- Braces a crank arm against the tube that it turns, on a hydraulic lift.
- Datum: the tube's axis and the outer face of the frame's cheek, from which the tube stands out. The tube is 70 mm across.
- The crank is a 25 mm plate, square to the tube, with its near face 135 mm from the cheek. It is about 102 mm wide at 57 mm from the axis.
- A 36 mm pin is welded into the crank 199 mm from the axis.
- The ram acts on that pin 224 mm from the cheek. Up to 20 kN of its push runs along the crank and bends it out of its plane.
- Mud and weather; 80 needed yearly.

The ram pushes 76.5 mm outside the middle of the crank's plate, so 20 kN along the crank bends it with 1.5 kN m. Alone, at 57 mm from the axis, the plate has 102 × 25² / 6 = 10,600 mm³ and would see about 145 MPa, on top of what the rest of the ram's push does to it.

An 8 mm web in the corner between tube and crank makes a T of the two, 156 mm deep at that section, and brings this bending down to about 40 MPa there. Between the web and the pin the plate, 86 mm wide, still carries it alone, at about 170 MPa. The web lies in the plane of the tube's and crank's axes, where this moment acts.

One edge runs 107 mm along the tube, the other 105 mm along the crank. It stops 4 mm short of the cheek, and 29 mm before the pin to leave room for the pin's seam. The free corner is rounded at 10 mm.

Both corners on the tube are cut off at 12 mm by 45°, to clear the tube's own seams. Left square, one would sit on the seam between tube and crank, and the other would foul any seam over 4 mm at the cheek. The cuts end 10 mm before the section at 57 mm, so the T keeps its whole depth there.

Laser-cut S355, like any plain web: no folding, no drilling.

The model, in FreeCAD:

```python
"""Crank gusset. x runs from the tube's axis along the crank, y along the tube from the machine's middle: the cheek's outer face is at y = 127."""

import FreeCAD as App
import Part
from FreeCAD import Vector

PLATE_8 = 8
LIFT_CHEEK_Y = 115
LIFT_T = 12
CRANK_Y = 262
PIVOT_TUBE = (70, 303)
SEAM_CUT = 12  # off both corners on the tube, to clear its seams with crank and cheek


r, inner = PIVOT_TUBE[0] / 2, LIFT_CHEEK_Y + LIFT_T
points = [
    Vector(r, inner + 4 + SEAM_CUT, 0),
    Vector(r, CRANK_Y - SEAM_CUT, 0),
    Vector(r + SEAM_CUT, CRANK_Y, 0),
    Vector(152, CRANK_Y, 0),
    Vector(152, 168, 0),
    Vector(r + 22, inner + 4, 0),
    Vector(r + SEAM_CUT, inner + 4, 0),
]
part = Part.Face(Part.makePolygon(points + points[:1])).extrude(Vector(0, 0, PLATE_8))

corner = Vector(152, 168, PLATE_8 / 2)
part = part.makeFillet(10, [e for e in part.Edges if e.CenterOfMass.distanceToPoint(corner) < 0.01])

result = part
Part.show(result)
```
